This part holds a small flooded motor in a duct in a swimming robot's head, and must lift straight out for service, once the two hinged skin panels that meet over it are off. Stations run aft from the lip, radii from the body's axis, in mm.

- Duct: 29 bore, parallel to the body, centred at radius 136. The mouth lies flush with a skin of radius 130 at station 46 and 149 at 95.
- Motor: base 12 across, 4 long, front face at station 75; bell 14.4 across, from 79.5 to 92. Its lead, 2.6 thick, leaves toward the body's axis, 4.7 to one side, at station 77.3.
- Impeller: 25 across, starting at station 93.
- Seat in the frame: slot 6.9 wide, stations 64 to 92, floor at radius 120.5, with an M3 insert at station 69.5.
- A neighbouring panel's hinge screw with a 6 mm head slides past at station 56, on the side away from the lead, along a line through (11 aside, radius 139) and (50 aside, radius 117).
- Peak thrust 1.5 N, torque 19 mN m; sea water.
- Yearly need: 240.

Hoop, spindle and foot have to be one piece if a single screw is to free the thruster. That shape, at 240 a year, suits powder-printed PA12, which also stands sea water.

The spindle is 14.4 mm across, like the motor's bell, so the flow meets no step. Two arms, 4 mm thick, join it to a hoop of 28.4 mm that drops into the duct with 0.3 mm to spare all round. The hoop's wall is 1.6 mm; round the impeller it is bored to 26 mm, which leaves the blades 0.5 mm. At its top, though, the slanting skin cuts the hoop to a wedge, from nothing at station 93 to 1.2 mm at 97.5. A hoop that ended there would be too thin to print soundly or to handle, so it runs on to station 101, which adds 3.5 mm of full 1.2 mm wall; the panels are cut back to 102 there. The wedge's front edge may print a little short, but the full wall behind it closes the hoop without it.

A foot 6.4 mm wide stands in the frame's slot and takes the torque. The M3 screw goes in from outside through spindle and foot, with its head sunk below the surface.

Only the motor's seat needs a close fit, so it alone is milled, to 12.1 mm. The motor's base is glued in, since a seat 0.1 mm loose holds no torque. An open notch lets the lead out inward, beside the foot, and a scoop in the hoop lets the neighbouring screw pass.

The part in CadQuery (millimetres):

```python
"""Thruster body."""

import cadquery as cq

CHANNELS = tuple(range(0, 360, 60))
LOBES = tuple(a + 30 for a in CHANNELS)
LEAD_IN = 0.4
M3_CLEAR = 3.4
M3_SINK = 6.8
SKIN = [(3, 108.5), (22, 118.5), (46, 130.5), (70, 141), (95, 149.5), (125, 156), (155, 158.5), (186, 158)]
SHELL_END = SKIN[-1][0]
HINGE_X = 56
HINGE_R = 126
HINGE_PIN_L = 30
HINGE_HEAD = 6
DUCT_R = 136
HOOP_D = 28.4
HOOP_BORE = 25.2
HOOP_DEPTH = 5
SPINDLE_TIP = 55
SPINDLE_D = 14.4
MOTOR_X = 75
MOTOR_L = 17
MOTOR_BASE_D = 12
MOTOR_BASE_L = 4
BELL_GAP = 0.5
IMPELLER_D = 25
MOTOR_SEAT_D = MOTOR_BASE_D + 0.1
PYLON_X = 65
PYLON_W = 6.4
PYLON_FOOT = 120.5
PYLON_PAD = 116
PYLON_CABLE_X = 77.3
PYLON_CABLE_Y = 4.7
PYLON_SCREW_X, PYLON_SCREW_R = 69.5, 141.8  # one sunk screw from outside frees a thruster


def bar(d, x0, x1):
    """A round bar on the duct's axis."""
    return cq.Workplane("YZ", origin=(x0, 0, DUCT_R)).circle(d / 2).extrude(x1 - x0)


def block(x0, x1, y0, y1, z0, z1):
    return cq.Workplane("XY", origin=(x0, y0, z0)).box(x1 - x0, y1 - y0, z1 - z0, centered=False)


def inset(curve, wall):
    return [(x, r - wall) for x, r in curve]


def skin(wall=0.0):
    """The head's outer form, or the room so far inside it."""
    curve = inset(SKIN, wall)
    return (
        cq.Workplane("XY")
        .moveTo(SKIN[0][0], 0)
        .lineTo(*curve[0])
        .spline(curve[1:], includeCurrent=True)
        .lineTo(SHELL_END, 0)
        .close()
        .revolve(360, (0, 0, 0), (1, 0, 0))
    )


base, end = MOTOR_X + MOTOR_BASE_L, MOTOR_X + MOTOR_L

body = (
    bar(HOOP_D, 20, 110)
    .cut(bar(HOOP_BORE, 20, 110))
    .intersect(skin())
    .cut(skin(HOOP_DEPTH))
    .intersect(block(30, 101, -20, 20, 100, 170))  # blunt ends of the oval hoop; its top has its full wall from 97.5 on
    .cut(bar(IMPELLER_D + 1, base, 110))
)

spindle = (
    cq.Workplane("XY", origin=(0, 0, DUCT_R))
    .moveTo(SPINDLE_TIP, 0)
    .lineTo(SPINDLE_TIP, 1)
    .spline([(60, 4.3), (66, 6.4), (73, SPINDLE_D / 2)], includeCurrent=True)
    .lineTo(base, SPINDLE_D / 2)
    .lineTo(base, 0)
    .close()
    .revolve(360, (0, 0, 0), (1, 0, 0))
)

# two arms carry the hoop
arms = (
    cq.Workplane("XY", origin=(0, 0, DUCT_R + 0.5))
    .polyline([(58.5, -13.6), (66, -13.6), (72, -4), (72, 4), (66, 13.6), (58.5, 13.6), (62, 3), (62, -3)])
    .close()
    .extrude(-4)
)

pylon = (
    cq.Workplane("XY", origin=((PYLON_X + end) / 2, 0, PYLON_FOOT))
    .slot2D(end - PYLON_X - 0.4, PYLON_W)
    .extrude(DUCT_R - PYLON_FOOT - 3)
)

# the motor's seat, with a lead-in at its start
motor_seat = (
    cq.Workplane("XY", origin=(0, 0, DUCT_R))
    .polyline([
        (base, 0),
        (base, MOTOR_SEAT_D / 2 + LEAD_IN),
        (base - LEAD_IN, MOTOR_SEAT_D / 2),
        (MOTOR_X, MOTOR_SEAT_D / 2),
        (MOTOR_X, 0),
    ])
    .close()
    .revolve(360, (0, 0, 0), (1, 0, 0))
)

# lets the next panel's hinge screw pass
hinge_pass = (
    cq.Workplane("XZ", origin=(HINGE_X, HINGE_PIN_L / 2, HINGE_R))
    .circle((HINGE_HEAD + 0.4) / 2)
    .extrude(-(60 - HINGE_PIN_L / 2))
    .rotate((0, 0, 0), (1, 0, 0), LOBES[0])
)

screw_place = cq.Workplane("XY", origin=(PYLON_SCREW_X, 0, PYLON_SCREW_R))
screw_head = (
    cq.Workplane("XY", origin=(PYLON_SCREW_X, 0, PYLON_SCREW_R))
    .circle(M3_SINK / 2)
    .extrude(DUCT_R + SPINDLE_D / 2 + 1 - PYLON_SCREW_R)
)

body = (
    body.union(spindle)
    .union(arms)
    .union(pylon)
    .cut(bar(SPINDLE_D + 2 * BELL_GAP, base, end))
    .cut(motor_seat)
    .cut(block(PYLON_CABLE_X - 1.5, base, PYLON_CABLE_Y - 1.5, PYLON_CABLE_Y + 1.5, PYLON_FOOT + 3, DUCT_R - 2))  # open notch for the lead
    .cut(hinge_pass)
    .copyWorkplane(screw_place)
    .cskHole(M3_CLEAR, M3_SINK, 90, depth=PYLON_SCREW_R - PYLON_PAD)
    .cut(screw_head)
)

result = body
```
